Please design the outer end piece for the stern of an inflatable hull. The cloth stops at an open edge 75 mm across, already closed and made airtight from inside, so your part carries no pressure. It covers the raw edge, carries the hull's taper on to a blunt point, and takes the knocks when people handle the boat on a ramp or against a quay.

Measured from that edge, the cloth's outside grows to 181 mm across at 110 mm forward, and its centre rises by 32 mm over the same length. The top line therefore climbs much faster than the bottom line falls. A wear strip along the bottom starts 40 mm forward of the edge; stay clear of it. Nothing else stands near. Expect sun, salt water and sand. Twenty are needed each year.

The hull's end is a skewed cone, so a turned cap would not sit on it. A printed one follows it at no extra cost, and twenty a year can't carry a mould. I choose PA12 powder. The cap need not be airtight, but bare white PA12 yellows and turns brittle in the sun, and would then crack at a knock. So the outside gets a UV-resistant paint, and the glued band inside stays bare.

Its inside continues the cloth's own cone with 0.1 mm for glue. The mouth lies 30 mm forward of the cloth's edge, 10 mm short of the wear strip. That gives a glued band 30 mm wide all round and hides the edge. From there the cap runs 64 mm aft of the cloth, 94 mm in all.

The wall is 2.5 mm. At the mouth a 1.5 mm land blunts the rim, which would otherwise end in a sharp lip. The last 8 mm round down from 27 to 7 mm across. The cavity ends 1 mm into them, so 7 mm of solid nylon meets the quay first.

The model, in FreeCAD:

```python
"""Stern cap. x runs forward, with the cloth's open edge at x = 60; z runs up from the axis of the full hull, so the centre of that edge lies at z = -112.5."""

import math
import FreeCAD as App
import Part
from FreeCAD import Vector

HULL_R = 230
STERN = [(60, -75, -150), (170, 10, -171), (300, 86, -190), (430, 140, -204), (570, 178, -216), (750, 208, -225), (950, 224, -229), (1200, HULL_R, -HULL_R)]
BOW = [(3200, HULL_R, -HULL_R), (3420, 225, -224), (3600, 207, -203), (3760, 177, -169), (3930, 127, -117), (4100, 63, -45), (4180, 32, -4)]
CAP_WALL, CAP_GLUE, CAP_LAND = 2.5, 0.1, 1.5  # the land blunts the rim of a cap's mouth
STERN_CAP = (90, 4, -4)
X = Vector(1, 0, 0)
ROWS = STERN + BOW


def row_circle(k, out):
    """Height of the centre and radius at row k, that far outside the skin."""
    a, b = (STERN[-1], BOW[0]) if ROWS[k][1] == HULL_R else (ROWS[max(k - 1, 0)], ROWS[min(k + 1, len(ROWS) - 1)])
    top, bottom = (ROWS[k][n] + way * out * math.hypot(1, (b[n] - a[n]) / (b[0] - a[0])) for n, way in ((1, 1), (2, -1)))
    return (top + bottom) / 2, (top - bottom) / 2


def hull_circle(x, out=0.0):
    """Height of the centre and radius of the section at x, that far outside the skin."""
    k = min(max(sum(row[0] <= x for row in ROWS) - 1, 0), len(ROWS) - 2)
    t = (x - ROWS[k][0]) / (ROWS[k + 1][0] - ROWS[k][0])
    return tuple(a + t * (b - a) for a, b in zip(row_circle(k, out), row_circle(k + 1, out)))


def hull_ring(x, centre, radius):
    return Part.Wire(Part.makeCircle(radius, Vector(x, 0, centre), X))


def hull_cap(mouth, shoulder, tip):
    outward = math.copysign(1, tip - mouth)
    land = mouth + outward * CAP_LAND
    rim, (centre, radius) = (hull_circle(x, CAP_GLUE + CAP_WALL) for x in (land, shoulder))
    drift = (centre - hull_circle(mouth)[0]) / (shoulder - mouth) * (tip - shoulder)
    skirt = Part.makeLoft([hull_ring(mouth, *rim), hull_ring(land, *rim), hull_ring(shoulder, centre, radius)], True, True)
    dome = Part.makeLoft([hull_ring(shoulder + (tip - shoulder) * t, centre + drift * t, radius * f) for t, f in ((0, 1), (0.3, 0.87), (0.6, 0.7), (1, 0.25))], True, False, False, 8)
    hollow = Part.makeLoft([hull_ring(x, *hull_circle(x, CAP_GLUE)) for x in (mouth, shoulder + outward)], True)
    return skirt.fuse(dome).removeSplitter().cut(hollow)


result = hull_cap(*STERN_CAP)
Part.show(result)
```
